This is the spindle of a bench mill-drill. Heights are from the nose face, upwards.

- Tools: Morse taper 2, gauge line at the nose. Tanged shanks are knocked out through a slot in the quill, 30 x 10 mm, centred at 74.
- Drawbar: M10. Its collar rests on the spindle's top, and its end, 300 mm below, must lie at 46.
- Chip ring: bore 22 mm, 6 mm thick, at the nose.
- Lower bearing: 6005 (25 x 47 x 12), from 25 to 37. It takes the thrust.
- Upper bearing: 6904 (20 x 37 x 9), from 189 to 198, under an M20 x 1 lock nut 6 mm thick that sets the end play.
- Between the bearings the quill is bored 34 mm.
- Drive: a sleeve with an internal spline, module 0.8, 21 teeth, pressure angle 20°, from 226 to 261. It stands up to 80 mm higher on the spindle as the quill goes down.

Loads are 17 Nm and 3 kN of thrust, at up to 3,300 rpm. We build 2,000 a year.

The drawbar sets the length: 46 + 300 = 346 mm. The sleeve works between 226 and 341 mm, so the spline runs from 224 mm to the top.

I start from thick-walled 42CrMo4 tube, 32 mm with an 11 mm bore, since the drawbar needs that bore anyway. It is turned, the spline hobbed, and taper and seats ground after hardening. The thinnest tube is under the spline, 14.8 mm over 11 mm, where 17 Nm gives 38 MPa.

A 31 mm collar below the lower bearing takes the thrust. At the top, the shoulder ends at 188.5 mm, half a millimetre short of the bearing, so that the nut and not the shoulder sets the end play. A relief 18.5 mm in diameter parts the ground seat from the thread.

A slot of 26 x 6.6 mm at 74 mm takes tang and drift. The nose is 21.95 mm for the chip ring, which leaves only 2.1 mm of wall round the mouth of the taper.

CAD program (FreeCAD, mm):

```python
"""Spindle."""

import FreeCAD as App
import Part
from FreeCAD import Vector
from math import acos, cos, pi, radians, sin, tan

PLAY = 0.05
BEARINGS = {6001: (12, 28, 8, 17.1), 6005: (25, 47, 12, 32), 6202: (15, 35, 11, 21.4), 6904: (20, 37, 9, 25.5)}  # bore, outside, width, inner ring
QUILL_L = 220
QUILL_COLLAR_L = 30
BUMPER_T = 2
SKIRT_L = 46
QUILL_Z = -QUILL_COLLAR_L - BUMPER_T
NOSE_Z = -56
SPINDLE_L = 346
MT2 = 17.78
MT2_L = 67
TAPER = 1 / 20.02
SPLINE_M, SPLINE_TEETH, SPLINE_ANGLE, SPLINE_Z = 0.8, 21, 20, 224
SPINDLE_BORE = 11


def turn(corners):
    """Revolves (diameter, height) corners about Z, closed along the axis."""
    points = [Vector(0, 0, corners[0][1]), *[Vector(d / 2, 0, z) for d, z in corners], Vector(0, 0, corners[-1][1])]
    profile = Part.Face(Part.makePolygon(points + points[:1]))
    return profile.revolve(Vector(0, 0, 0), Vector(0, 0, 1), 360)


def stepped(z, *steps, edge=0.5):
    """The corners of a shaft from z on, by (diameter, end) steps, chamfered toward both ends."""
    points, sizes = [], [d for d, _ in steps]
    for k, (d, end) in enumerate(steps):
        for at, way, before in ((z, 1, sizes[:k]), (end, -1, sizes[k + 1:])):
            proud = all(d - other > 2 * edge for other in before)
            points += [(d - 2 * edge, at), (d, at + way * edge)][::way] if proud else [(d, at)]
        z = end
    return points


def tooth_points(module, teeth, backlash, angle=20):
    """Points along an involute outline, four to a flank, with a tooth on +x."""
    pitch = module * teeth / 2
    base, root, tip = pitch * cos(radians(angle)), pitch - 1.25 * module, pitch + module
    involute = lambda r: tan(a := acos(min(base / r, 1))) - a
    half = lambda r: (pi * module / 2 - backlash) / 2 / pitch + involute(pitch) - involute(r)
    low = max(base, root + 0.2)
    flank = [(r, half(r)) for r in (root, low, (low + tip) / 2, tip)]
    return [(r * cos(t), r * sin(t)) for k in range(teeth) for side in (-1, 1) for r, a in flank[::-side] for t in [2 * pi * k / teeth + side * a]]


def gear(z0, z1, module, teeth, backlash, angle):
    p = [Vector(x, y, z0) for x, y in tooth_points(module, teeth, backlash, angle)]
    tip = module * (teeth + 2) / 2
    outline = []
    for k in range(teeth):
        tooth = p[8 * k:8 * k + 8]
        middle = 2 * pi * k / teeth
        outline += [
            Part.LineSegment(p[8 * k - 1], tooth[0]),
            Part.LineSegment(tooth[0], tooth[1]),
            Part.Arc(tooth[1], tooth[2], tooth[3]),
            Part.Arc(tooth[3], Vector(tip * cos(middle), tip * sin(middle), z0), tooth[4]),
            Part.Arc(tooth[4], tooth[5], tooth[6]),
            Part.LineSegment(tooth[6], tooth[7]),
        ]
    wire = Part.Wire([curve.toShape() for curve in outline])
    return Part.Face(wire).extrude(Vector(0, 0, z1 - z0))


def slot(length, width, depth, z):
    """An upright slot through the axis along X, centred on height z."""
    x, r, h = -depth / 2, width / 2, (length - width) / 2
    outline = [
        Part.LineSegment(Vector(x, r, z - h), Vector(x, r, z + h)),
        Part.Arc(Vector(x, r, z + h), Vector(x, 0, z + h + r), Vector(x, -r, z + h)),
        Part.LineSegment(Vector(x, -r, z + h), Vector(x, -r, z - h)),
        Part.Arc(Vector(x, -r, z - h), Vector(x, 0, z - h - r), Vector(x, r, z - h)),
    ]
    wire = Part.Wire([curve.toShape() for curve in outline])
    return Part.Face(wire).extrude(Vector(depth, 0, 0))


DRIFT_Z = 74
TOP_W = BEARINGS[6904][2]
TOP_SEAT = QUILL_L - SKIRT_L
JOURNAL_Z, TOP_Z, TANG_L, TANG_W, PILOT_D = QUILL_Z - NOSE_Z + 1, QUILL_Z - NOSE_Z + TOP_SEAT, 26, 6.6, 14.75
TOP_SHOULDER = TOP_Z - TOP_W - 0.5  # stands clear of the upper bearing, so that the nut sets the end play
RING_BORE = 22
RING_T = 6
SPLINE = (SPLINE_M, SPLINE_TEETH, 0.1, SPLINE_ANGLE)

root = SPLINE_M * (SPLINE_TEETH - 2.5)
shaft = turn(stepped(0, (RING_BORE - PLAY, RING_T), (24, 14), (31, JOURNAL_Z), (25, JOURNAL_Z + 13), (24, TOP_SHOULDER), (20, TOP_Z - 1.5), (18.5, TOP_Z + 1), (20, TOP_Z + 9), (root, SPLINE_Z))[:-2] + [(root, SPLINE_Z)])
bore = turn([(MT2, 0), (PILOT_D, (MT2 - PILOT_D) / TAPER), (PILOT_D, MT2_L), (SPINDLE_BORE, MT2_L), (SPINDLE_BORE, SPINDLE_L - 0.5), (SPINDLE_BORE + 1, SPINDLE_L)])
drift_slot = slot(TANG_L, TANG_W, 30, DRIFT_Z)  # for tang and drift

result = shaft.fuse(gear(SPLINE_Z, SPINDLE_L, *SPLINE)).cut(bore).cut(drift_slot).removeSplitter()
Part.show(result)
```
